A spring-applied brake holds a robot's lift motor, and something has to pass 0.6 N m from the motor's pulley to the brake's disc at up to 4,300 rpm. Measured downward from the pulley's lower face, the 8 mm motor shaft sticks out by 4 mm, and the face has three M3 threads on Ø22. The brake's housing begins at 5 mm with a bore of Ø20; its disc, with a square hole of 12.05 mm, lies between 7 and 10 mm. Between 1 and 5 mm down, a fixed hole of Ø31 surrounds the space. 1,000 a year are needed, and the place is dry.

The disc needs a square driver that runs true, and there are just 5 mm for its fixing. I turn it from C45 bar, mill the square and blacken it; steel keeps the square's edges sharp under a disc that rattles on it with each stop.

The flange is Ø29, 1 clear of the fixed hole all round, and 2.5 thick. With M3 button heads of 1.65 that makes 4.15, so 0.85 remain to the brake. A flange of 3.5 would already bring the heads against it.

The bore is reamed to 8 and centres the part on the end of the motor's shaft; the screws have clearance. The square is 12 across, with its corners rounded to Ø16 by the bar's turning, which leaves 2 to the brake's bore. It ends at 13, so the disc stays on it wherever it floats.

CAD program (CadQuery, mm):

```python
"""Brake stub."""

import cadquery as cq

LEAD_IN = 0.5
CLEARANCE = {3: 3.4, 4: 4.5, 5: 5.5, 8: 9}
BRAKE_SQUARE = 12
STUB_FLANGE, STUB_LONG, STUB_CIRCLE, SQUARE_ROUND = (29, 2.5), 13, 22, 16

SMALL_BORE = 8  # the stub's bore, which fits the motor's shaft
STUB_NECK = STUB_FLANGE[1] + 0.5

neck = (
    cq.Workplane("XY")
    .circle(SQUARE_ROUND / 2)
    .extrude(-STUB_LONG)
    .faces("<Z")
    .edges()
    .chamfer(LEAD_IN)
)
bore = cq.Workplane("XY").circle(SMALL_BORE / 2).extrude(-STUB_LONG)
around_square = (
    cq.Workplane("XY", origin=(0, 0, -STUB_NECK))
    .circle(SQUARE_ROUND)
    .rect(BRAKE_SQUARE, BRAKE_SQUARE)
    .extrude(-STUB_LONG)
)
stub_holes = (
    cq.Workplane("XY")
    .polarArray(STUB_CIRCLE / 2, 45, 360, 3)
    .circle(CLEARANCE[3] / 2)
    .extrude(-STUB_FLANGE[1])
)

result = (
    cq.Workplane("XY")
    .circle(STUB_FLANGE[0] / 2)
    .extrude(-STUB_FLANGE[1])
    .union(neck)
    .cut(bore)
    .faces(">Z")
    .edges()
    .chamfer(0.3)
    .cut(around_square)
    .cut(stub_holes)
)
```
